In a robot's wrist, the tool's shaft runs in two bearings that need a common housing. Measured along the shaft from the wrist's centre, a 35 x 45 x 20 mm needle bearing lies from 30 to 50 mm, and a 30 x 55 x 10 mm crossed roller bearing from 72 to 82 mm. The shaft between them is 35 mm thick. The housing slides into a 54 mm bore of the wrist, whose face lies at 67 mm, and seats at 68 mm on a 1 mm shim that is lapped at fitting. A ring cap with six M4 screws on 64 mm closes the front; it must clamp the larger bearing's split outer ring. The wrist is 73.5 mm across here. A collision sensor limits the tool's moment to 60 N m. Low weight matters. 20 a year.

Everything here is round about one line, so the sleeve is turned from 6061-T6 bar, which keeps the wrist light.

The body is 0.03 mm smaller than the 54 mm bore and slides in by hand. A flange 73.5 mm across seats on the shim before the wrist's face. The front face ends at 81.9 mm, so the bearing stands 0.1 mm proud and the cap clamps its split ring.

The needle bearing is pressed in from behind, and 4.5 mm of wall stays round it. If the two bearings shared the whole 60 N m over their 37 mm spacing, each would take 1.6 kN.

Between them the bore is 40 mm, 2.5 mm clear of the shaft. A 48 mm relief, 1 mm deep, keeps the larger bearing's inner ring off the shoulder. Six 4.5 mm holes pass the cap's screws through to the wrist.

CAD program (CadQuery, mm):

```python
"""Nose sleeve."""

import cadquery as cq

LEAD = 0.6  # lead-in chamfer of seats and spigots
NOSE_X = 82
NOSE_D = 73.5
NOSE_PCD = 64
NOSE_FACE = NOSE_X - 0.1  # the retainer clamps the bearing's split ring
SLEEVE_D = 54
SLEEVE_X = 68
SLEEVE_END = 30
NOSE_SLEEVE = [(22.5, SLEEVE_END), (SLEEVE_D / 2 - 0.015, SLEEVE_END), (SLEEVE_D / 2 - 0.015, SLEEVE_X), (NOSE_D / 2, SLEEVE_X), (NOSE_D / 2, NOSE_FACE),
               (27.5, NOSE_FACE), (27.5, NOSE_X - 10), (24, NOSE_X - 10), (24, NOSE_X - 11), (20, NOSE_X - 11), (20, SLEEVE_END + 20), (22.5, SLEEVE_END + 20)]
M4_CLEAR = 4.5

sleeve = cq.Workplane("XZ").polyline(NOSE_SLEEVE).close().revolve(360, (0, 0), (0, 1))

# Lead-in chamfers: the narrowest bore, the flange rim, the spigot end and the nose bore
sleeve = (
    sleeve
    .edges(cq.selectors.RadiusNthSelector(0)).chamfer(LEAD)
    .edges(cq.selectors.RadiusNthSelector(-1)).chamfer(LEAD)
    .faces("<Z").edges().chamfer(LEAD)
    .faces(">Z").edges(cq.selectors.RadiusNthSelector(0)).chamfer(LEAD)
)

# Clearance holes for screws
holes = (
    cq.Workplane("XY", origin=(0, 0, SLEEVE_X))
    .polarArray(NOSE_PCD / 2, 30, 360, 6)
    .circle(M4_CLEAR / 2)
    .extrude(NOSE_FACE - SLEEVE_X)
)

result = sleeve.cut(holes)
```
